- The right front leg of a dining chair with no stretchers; it stands alone in its joint.
- Datum: centre of the shoulder, where the leg meets the batten. z runs up the leg's axis, x outward, y rearward.
- Batten: a flat of beech, 45 mm wide, from y = -24 to y = 21, with a blind round socket 32 mm across and 51 mm deep on the axis.
- A 6 mm peg runs along x through batten and leg at z = 14, and sets the leg's turn.
- Floor: a felt glide, 22 mm across, sits under the foot. Its upper face crosses the axis at z = -400, falling 7.6° outward and rising 8° rearward.
- Load: 750 N straight up from the floor.
- Mopped floors, painted finish.
- Quantity: 200 a year.

The floor's push is 11 degrees off the leg's axis, so the leg bends as well as carries. I turn it from square beech between chuck and centre, which also makes the shoulder true to the axis.

The tenon is 31.95 mm across and 50 mm long, with a 1.5 mm chamfer to start it and 1 mm of room for glue. It sees 750 × 76 mm = 57 N·m, or 18 MPa.

Below the shoulder a 42 mm square block fits the batten's flat. It ends 118 mm down in a turned neck, the thinnest place above the taper: drawn as a corner at 28 mm, it is 31.3 mm across once its 2 mm fillet is in. There the moment is 750 × 53.5 = 40 N·m, and the stress 13 MPa, so the neck can stay slim. A bead swells to 40 mm, and the leg then tapers to about 29 mm at the foot.

The foot is cut to the floor's angle. Its 45 degree chamfer leaves a round sole of 24 mm, just wider than the glide, and keeps the edge from splintering.

The part in FreeCAD (millimetres):

```python
"""Front leg right."""

import math

import FreeCAD as App
import Part
from FreeCAD import Vector

RIGHT = 1
PLAY = 0.1  # on the diameter of the peg's hole
SEAT_H = 480
SEAT_W = 480
SEAT_T = 27
SEAT_SLOPE = 3
BATTEN_X = 158
BATTEN_Y = 26
BATTEN_W = 45
BATTEN_H = 57
TOE, SPLAY = 9.5, 8  # they converge rearward, and lean with their legs
TENON_D = 31.95
TENON_L = 50
TENON_LEAD = 1.5
FRONT_Y, FRONT_RAKE = 50, 5
BLOCK_W, BLOCK_L, BLOCK_EDGE_R, POMMEL_L = 42, 118, 2, 11
NECK_D, NECK_R, SHAFT_D, BEAD_L, FOOT_D, FRONT_L = 28, 2, 40, 13, 29, 405
FRONT_SOLE = 24
GLIDE_T = 2
PEG_D, PEG_Z = 6, 14
PEG_HOLE_D = PEG_D + PLAY  # a shop bores the tenon a little nearer its shoulder, so that the peg draws it tight
POMMEL_D = 1.5 * BLOCK_W  # clears the corners of the block
X, Y, Z = Vector(1, 0, 0), Vector(0, 1, 0), Vector(0, 0, 1)
SEAT_AT = App.Placement(Vector(0, -SEAT_W / 2, SEAT_H), App.Rotation(X, -SEAT_SLOPE))
HEEL_Y = FRONT_Y + BLOCK_W / 2
FRONT_IN_BATTEN = App.Placement(
    Vector(0, HEEL_Y, -BATTEN_H), App.Rotation(X, -FRONT_RAKE)
) * App.Placement(Vector(0, -BLOCK_W / 2, 0), App.Rotation())


def groove_in_seat(side):
    return App.Placement(
        Vector(side * BATTEN_X, BATTEN_Y, -SEAT_T), App.Rotation(Z, side * TOE)
    )


def batten_in_seat(side):
    return groove_in_seat(side) * App.Placement(Vector(), App.Rotation(Y, -side * SPLAY))


def batten_at(side):
    return SEAT_AT * batten_in_seat(side)


def sole(side, leg_in_batten):
    """The level plane of a foot, in its leg's coordinates."""
    leg = batten_at(side) * leg_in_batten
    shoulder_z = leg.Base.z
    rise = leg.multVec(Z).z - shoulder_z
    middle = leg.multVec(Vector(0, 0, (GLIDE_T - shoulder_z) / rise))
    return leg.inverse() * App.Placement(middle, App.Rotation(Z, side * TOE))


def leg_tenon():
    # Round tenon with a lead-in and its peg hole
    peg_hole = Part.makeCylinder(
        PEG_HOLE_D / 2, BATTEN_W, Vector(-BATTEN_W / 2, 0, PEG_Z), X
    )
    tenon = Part.makeCylinder(TENON_D / 2, TENON_L)
    end_edges = [e for e in tenon.Edges if e.BoundBox.ZMin > TENON_L / 2]
    return tenon.makeChamfer(TENON_LEAD, end_edges).cut(peg_hole)


def arc_about(centre, start, end):
    """The shorter arc from start to end about a centre."""
    radius = (start - centre).Length
    middle = centre + ((start - centre) + (end - centre)).normalize() * radius
    return Part.Arc(start, middle, end).toShape()


def turned_profile():
    """Half section of the front leg below its shoulder: pommel, neck, bead and taper."""
    pommel = Vector(POMMEL_D / 2, 0, POMMEL_L - BLOCK_L)
    neck, bead = Vector(NECK_D / 2, 0, -BLOCK_L), Vector(SHAFT_D / 2, 0, -BLOCK_L - BEAD_L)
    bead_depth = bead.x - neck.x
    bead_r = (bead_depth**2 + BEAD_L**2) / (2 * bead_depth)  # upright where it meets the shaft
    bead_centre = bead - X * bead_r

    # The pommel's arc has the radius SHAFT_D and passes through the sharp neck
    chord = pommel - neck
    pommel_centre = (neck + pommel) * 0.5 + chord.cross(Y).normalize() * math.sqrt(
        SHAFT_D**2 - (chord.Length / 2) ** 2
    )

    # The neck's fillet touches both arcs from outside
    between = pommel_centre - bead_centre
    distance = between.Length
    to_bead, to_pommel = bead_r + NECK_R, SHAFT_D + NECK_R
    along = (to_bead**2 - to_pommel**2 + distance**2) / (2 * distance)
    across = math.sqrt(to_bead**2 - along**2)
    neck_centre = (
        bead_centre + between * (along / distance) + Y.cross(between) * (across / distance)
    )
    bead_end = bead_centre + (neck_centre - bead_centre) * (bead_r / to_bead)
    pommel_start = pommel_centre + (neck_centre - pommel_centre) * (SHAFT_D / to_pommel)

    outline = Part.makePolygon(
        [
            pommel,
            Vector(pommel.x, 0, 0),
            Vector(0, 0, 0),
            Vector(0, 0, -FRONT_L),
            Vector(FOOT_D / 2, 0, -FRONT_L),
            bead,
        ]
    )
    arcs = [
        arc_about(bead_centre, bead, bead_end),
        arc_about(neck_centre, bead_end, pommel_start),
        arc_about(pommel_centre, pommel_start, pommel),
    ]
    return Part.Face(Part.Wire(outline.Edges + arcs))


turned = turned_profile().revolve(Vector(0, 0, 0), Z, 360)

block = Part.makeBox(
    BLOCK_W, BLOCK_W, FRONT_L, Vector(-BLOCK_W / 2, -BLOCK_W / 2, -FRONT_L)
)
long_edges = [e for e in block.Edges if e.BoundBox.ZLength > FRONT_L / 2]
leg = block.makeFillet(BLOCK_EDGE_R, long_edges).common(turned).fuse(leg_tenon())

# The foot is cut level and chamfered
foot = sole(RIGHT, FRONT_IN_BATTEN)
foot_cone = Part.makeCone(
    FRONT_SOLE / 2, FRONT_SOLE / 2 + SEAT_H, SEAT_H, foot.Base, foot.Rotation.multVec(Z)
)
leg = leg.common(foot_cone)

result = leg
Part.show(result)
```
